A robot's plastic body comes in two halves that meet down the middle of the chest. Something behind that seam has to keep the edges flush.

- The halves are 3 mm ABS, curved both ways, and butt at the centre plane.
- It works from just above another such piece, which ends 900 mm over the floor, up to about 1,150 mm.
- From about 1,100 mm up, a collar lies over the seam. It is taped to both halves, and is peeled off before they are parted.
- It stays with the right half for good. The left half is put on and taken off sideways, by hand, with no fastener at the seam.
- There is free space of more than 50 mm behind the seam.
- People lean on the chest with up to 80 N.
- It can't be seen from outside.
- One per robot, 150 a year.

With no fastener allowed, a tongue behind the joint does the work: bonded inside the right half, and reaching 20 mm behind the left one, which slides over it. A lean on the left edge is then carried by the right one too, and the tongue stiffens the right edge itself.

The tongue must follow a double curve closely, so it is vacuum formed from ABS to the shells' inner shape and trimmed square. ABS also bonds well to ABS. It sits 0.15 mm inside the shells' inner face at the seam, and about 0.1 mm over most of its width, which is the glue line on one side and the sliding gap on the other. Vacuum forming scatters by a few tenths, more than this gap. So each left half is tried on before painting, and the tongue is sanded where it binds. A loose one lets the left edge sink by those tenths before it bears.

The piece is 40 mm wide and runs from 906 to 1,130 mm, which leaves 6 mm to the strip below. It ends 20 mm short of 1,150 mm, and the collar doesn't make up for that: its tape grips the seam only up to about 1,120 mm, and above that a hollow ridge stands up to more than 3 mm off the shells. So the strip must be lengthened to 1,150 mm. In the program, the 1130 of the chest in `SEAM_STRIPS` becomes 1150, and the 16.2 of the chest in `SURFACES` becomes 16.8, or the formed wall would end too low. The wall is 2 mm, and the curve stiffens it. It stays unpainted, because nobody sees it.

The part in CadQuery (millimetres):

```python
"""Chest strip."""

import math
import cadquery as cq

BODY_WALL = 3
LIMB_WALL = 2
SEAM_BOND = 0.15
BODY_ROWS = (
    (0, -282, 326, 295, -28, 2.6, 2.3, 0),
    (85, -328, 346, 291, -48, 2.6, 2.4, 0),
    (170, -360, 324, 279, -75, 2.6, 2.5, 0),
    (250, -372, 274, 266, -106, 2.7, 2.6, 0),
    (320, -348, 208, 251, -123, 2.8, 2.7, 0),
    (380, -312, 148, 234, -127, 2.9, 2.8, 0),
    (430, -283, 106, 223, -120, 2.9, 2.9, 0),
    (490, -245, 144, 214, -100, 3.0, 2.9, 0),
    (570, -190, 186, 205, -60, 3.0, 2.9, 0),
    (660, -130, 220, 195, -10, 3.1, 2.9, 0),
    (740, -82, 232, 186, 28, 3.1, 2.8, 0),
    (810, -52, 204, 172, 44, 3.1, 2.8, 0),
    (870, -62, 144, 161, 40, 3.1, 2.9, 0),
    (930, -112, 136, 172, 33, 3.1, 3.1, 0),
    (1000, -158, 156, 203, 30, 3.1, 3.5, 0),
    (1070, -158, 174, 226, 38, 3.1, 3.8, 0),
    (1130, -114, 178, 233, 55, 2.8, 3.8, 0),
    (1184, -48, 176, 232, 66, 2.6, 3.6, 0.02),
    (1215, -30, 170, 204, 70, 2.3, 3.2, 0.13),
    (1225, -24, 146, 124, 58, 2.1, 2.5, 0.20),
    (1228, -19, 84, 54, 32, 2, 2, 0.27),
    (1239, -17, 73, 45, 28, 2, 2, 0.24),
    (1264, -17, 73, 45, 28, 2, 2, 0.10),
    (1304, -17, 73, 45, 28, 2, 2, 0),
)
SEAM_DRAFT, SEAM_RUN = 2, 65
CREASE_FROM, CREASE_TO, CREASE_DEPTH, CREASE_WIDTH = (110, 432), (-190, 325), 13, 34
CHEST_STRIP = (-20, 906, 20, 1130)  # in (Y, Z)


def steps(a, b, count):
    return [a + (b - a) * k / count for k in range(count + 1)]


def blend(rows, u):
    """The smooth row at u between the control rows (a cubic B-spline)."""
    rows = [[2 * a - b for a, b in zip(*rows[:2])], *rows, [2 * b - a for a, b in zip(*rows[-2:])]]
    k = max(min(int(u), len(rows) - 4), 0)
    t = u - k
    weights = ((1 - t) ** 3, 3 * t ** 3 - 6 * t * t + 4, -3 * t ** 3 + 3 * t * t + 3 * t + 1, t ** 3)
    return [sum(w * v for w, v in zip(weights, column)) / 6 for column in zip(*rows[k:k + 4])]


def body(u, turn):
    """The body's skin at row u, turn degrees from the front by the right side."""
    z, front, back, half, widest, full_front, full_back, slope = blend(BODY_ROWS, u)
    c, s = -math.cos(math.radians(turn)), math.sin(math.radians(turn))
    n, depth = (full_front, widest - front) if c < 0 else (full_back, back - widest)
    c *= (back - front) / 2
    reach = (abs(c / depth) ** n + abs(s) ** n) ** (-1 / n)
    x, z = widest + c * reach, z + slope * c * reach
    (x0, z0), (x1, z1) = CREASE_FROM, CREASE_TO
    along = (x - x0) / (x1 - x0)
    dent = CREASE_DEPTH * math.exp(-((z - z0 - (z1 - z0) * along) / CREASE_WIDTH) ** 2 - ((along - 0.45) / 0.42) ** 2)
    return cq.Vector(x, (half - dent) * s * reach, z)


def seam_draft(y):
    """The body's halves meet with a little draft"""
    return SEAM_RUN * math.radians(SEAM_DRAFT) * (math.exp(-y / SEAM_RUN) - 0.6)


def normal(a, b):
    du = body(a + 1e-3, b) - body(a - 1e-3, b)
    dt = body(a, b + 1e-3) - body(a, b - 1e-3)
    return du.cross(dt).normalized()


def surface(lift):
    """A styled surface, lifted along its normal."""
    along, across = steps(12.4, 16.2, 32), steps(-13, 13, 10)
    grid = []
    for a in along:
        points = []
        for b in across:
            p = body(a, b)
            points.append(p + normal(a, b) * (lift + seam_draft(math.hypot(p.y, 2) - 2)))
        section = cq.Edge.makeSpline(points, parameters=list(range(len(across))))
        grid.append(section.positions(steps(0, len(across) - 1, 40), mode="parameter"))
    return cq.Face.makeSplineApprox(grid, tol=1e-3, minDeg=3, maxDeg=8)


def skin(inner, outer):
    """The wall between two lifts of a styled surface."""
    a, b = surface(inner), surface(outer)
    sides = [cq.Face.makeRuledSurface(e, f) for e, f in zip(a.Edges(), b.Edges())]
    return cq.Solid.makeSolid(cq.Shell.makeShell([a, b, *sides])).fix()


wall = BODY_WALL + SEAM_BOND
y0, z0, y1, z1 = CHEST_STRIP

# A formed wall, routed square to a plane
window = (
    cq.Workplane("YZ")
    .center((y0 + y1) / 2, (z0 + z1) / 2)
    .rect(y1 - y0, z1 - z0)
    .extrude(600, both=True)
)

result = cq.Workplane(obj=skin(-wall - LIMB_WALL, -wall)).intersect(window)
```
